- Protects a vacuum pump's open inlet in transport and storage. The pump, about 20 kg, stands inlet down on it.
- Inlet flange: 279.4 mm outside, eight 22 mm holes on a 241.3 mm circle, the first at 22.5 degrees.
- The flange face carries a rubber ring, 210.4 mm inside with a 2.62 mm cord, which stands 0.6 mm out of its groove. It must stay clean and undamaged.
- A thin copper shield inside ends only 2.3 mm behind the flange face and must not be touched.
- The user takes the cover off with hand tools and may keep it for returning the pump.
- 600 a year, dry indoor storage.

All this cover needs is a flat, clean face and holes that match the flange. It is a disc cut from 6.35 mm aluminium 6061 plate, with no machining on its faces. Aluminium keeps it to 1.0 kg; steel of the same size would weigh almost three times as much.

The outside is 279.4 mm, equal to the flange, so the whole sealing face and its rim are covered. The inner side stays flat, since a raised centre could reach the copper shield 2.3 mm behind the face.

All eight 22 mm holes are cut on the 241.3 mm circle. The cover then fits in any of eight positions, and can be held by full-size flange bolts or by smaller ones with wide washers.

CAD program (build123d, mm):

```python
"""Shipping cover."""

from math import cos, radians, sin
from build123d import *

FLANGE_D = 279.4
FLANGE_PCD = 241.3
FLANGE_HOLE = 22
COVER_T = 6.35


def polar(radius, angle):
    return radius * cos(radians(angle)), radius * sin(radians(angle))


def circle(pcd, count, start=0, at=(0, 0)):
    """Places on a bolt circle."""
    return [(at[0] + x, at[1] + y) for x, y in (polar(pcd / 2, start + 360 * k / count) for k in range(count))]


FLANGE_HOLES = circle(FLANGE_PCD, 8, 22.5)


def turned(*steps, z=0, mode=Mode.ADD):
    """Round steps along +z, each (diameter, length) or a cone (diameter, end diameter, length)."""
    points = [(0, z)]
    for *diameters, length in steps:
        points += [(diameters[0] / 2, z), (diameters[-1] / 2, z + length)]
        z += length
    with BuildSketch(Plane.XZ) as half:
        Polygon(*dict.fromkeys(points), (0, z), align=None)
    revolve(half.sketch, Axis.Z, mode=mode)


def holes(face, places, *steps):
    """Stepped holes into a face, each step (diameter, depth from the face)."""
    with Locations(*[face.location * Pos(*place) for place in places]):
        for d, depth in steps:
            Cylinder(d / 2, depth, align=(Align.CENTER, Align.CENTER, Align.MAX), mode=Mode.SUBTRACT)


def top(z):
    return Plane.XY.offset(z)


with BuildPart() as p:
    turned((FLANGE_D, COVER_T))
    holes(top(COVER_T), FLANGE_HOLES, (FLANGE_HOLE, COVER_T))

result = p.part
```
